We need a plug for the rear end of a soft, air-driven actuator in a gut robot. Datum: the actuator's rear face and axis.

The actuator is soft silicone with a round seat 11.6 mm across and 4 mm deep. On the seat's floor begin a 6 mm hub with a 4.6 mm bore, which must stay open, and four 2 mm webs at 0, 90, 180 and 270°. Between them lie four sector chambers that reach out to 11.6 mm across, with 0.5 mm corner radii.

A firm core fills the outer 2.5 mm of the seat. At radius 4.3 mm it has a blind hole at 0°, 1.5 mm wide and 2 mm deep, and four lumens at 45, 135, 225 and 315°. Each lumen brings a 1.2 mm air line for one chamber.

Chambers see 80 kPa, or 90 in a fault, singly or together. No air may pass between them while the actuator bends and stretches. Ten a year.

The danger is air creeping round the ends of the webs from one chamber to the next. A flat disc would seal each web only on its 2 mm end face. I therefore put four keys on the disc, 2 mm long, one in each chamber, so that every web is bonded on both flanks. The keys are 0.1 mm smaller than the chambers all round, for adhesive.

The disc is 11.56 mm across and 1.5 mm thick, which fills the seat between core and webs, and has the 4.6 mm bore. Four 1.3 mm ports run through disc and keys. The air lines are bonded in them along 3.5 mm, so no air crosses the joint to the core. A 1.46 mm peg, 1.5 mm long, enters the core's blind hole and lines up the ports.

At 90 kPa the four chambers push with about 55 mm² x 0.09 MPa = 5 N, straight onto the core. Moulded silicone of Shore 10A bonds to the actuator and bends with it. The mould parts at the roots of the keys.

The model, in build123d:

```python
"""Rear plug. The chambers' four lines pass right through it and are bonded in its ports, so that no air crosses the seam to the core.
z = 0 is the disc's rear face, 2.5 mm inside the actuator's rear face, and z runs forward into the chambers."""

from build123d import *

DOWN = (Align.CENTER, Align.CENTER, Align.MAX)
CUT = Mode.SUBTRACT
BOND, BOND_LINE = 0.04, 0.1  # play of a bonded round seat, and the adhesive round a key
BORE_D = 4.6
LUMEN_D, LUMEN_R, PLUG_PORT_D, PEG_L = 1.5, 4.3, 1.3, 1.5
BODY_D, CHAMBER_D, HUB_D, WEB, WEB_FILLET = 13.2, 11.6, 6, 2, 0.5
PLUG_L = 1.5
KEY_L = 2
CORE_D = CHAMBER_D - BOND


def tube(d, bore, length):
    with BuildPart() as part:
        with BuildSketch():
            Circle(d / 2)
            Circle(bore / 2, mode=CUT)
        extrude(amount=length)
    return part.part


def chamber_outlines(inset=0.0):
    """The four sectors between hub, wall and webs; the webs lie along x and y."""
    with BuildSketch() as chambers:
        Circle(CHAMBER_D / 2 - inset)
        Circle(HUB_D / 2 + inset, mode=CUT)
        for angle in (0, 90):
            Rectangle(BODY_D, WEB + 2 * inset, rotation=angle, mode=CUT)
        fillet(chambers.vertices().filter_by(lambda v: abs(v.Y) > WEB / 4), WEB_FILLET - inset)
    return chambers.sketch


def peg(z):
    """Adds the peg that enters the core's blind hole and lines up the ports; z is its root."""
    with Locations((LUMEN_R, 0, z)):
        Cylinder((LUMEN_D - BOND) / 2, PEG_L, align=DOWN)


ports = True

with BuildPart() as plug:
    add(tube(CORE_D, BORE_D, PLUG_L))
    extrude(Pos(0, 0, PLUG_L) * chamber_outlines(BOND_LINE), amount=KEY_L)
    peg(0)
    if ports:
        with PolarLocations(LUMEN_R, 4, start_angle=45):
            Hole(PLUG_PORT_D / 2)

result = plug.part
```
